In a spot welder, a rocking lever carries the upper electrode arm in a brass holder. This part joins the holder to the lever's two side cheeks. 300 a year.

Datum: the arm's axis, which passes through the middle of the part.

- Behind it, the cheeks end square: each 8 mm thick and 64 mm high, with 74 mm between them.
- In front sits the holder, on an 80 × 80 mm insulating plate. Four M8 screws on a 48 mm square hold it, put in from behind, between the cheeks.
- The holder is live at up to 3 V. Each screw wears an insulating sleeve of 11.5 mm outside diameter and a 22 mm washer, and must not touch the steel.
- The electrode pushes up with 1,500 N, 300 mm in front of the part's front face, at every weld.

The electrode's push makes 1,500 N × 300 mm = 450 Nm at this joint. Over the 48 mm between screw rows, that is about 4.7 kN for each screw in the pulled row. The screws sit 13 mm inside the cheeks, so they bend the part. In 12 mm S235 the stress is about 90 MPa at the screw holes.

The piece is flat bar, 104 × 80 × 12 mm. It stands 7 mm proud of the cheeks at each side and 8 mm above and below them, which gives the fillet welds a ledge. Its height backs the whole insulating plate.

The four holes are 12 mm, a free fit for the 11.5 mm sleeves. They are drilled after the plate is welded to the cheeks, so that weld pull cannot shift the pattern away from the holder's.

The part in FreeCAD (millimetres):

```python
"""Rocker plate."""

import FreeCAD as App
import Part
from FreeCAD import Vector

PLATE_H, PLATE_T = 80, 12
HOLDER_PITCH = 48
HOLDER_SCREWS = [(x * HOLDER_PITCH / 2, z * HOLDER_PITCH / 2) for x in (-1, 1) for z in (-1, 1)]
ROCKER_PLATE_W = 104

length = ROCKER_PLATE_W
height = PLATE_H
t = PLATE_T
bores = {12: HOLDER_SCREWS}

result = Part.makeBox(length, height, t, Vector(-length / 2, -height / 2, 0))
for d, points in bores.items():
    result = result.cut([Part.makeCylinder(d / 2, t, Vector(x, y, 0)) for x, y in points])

Part.show(result)
```
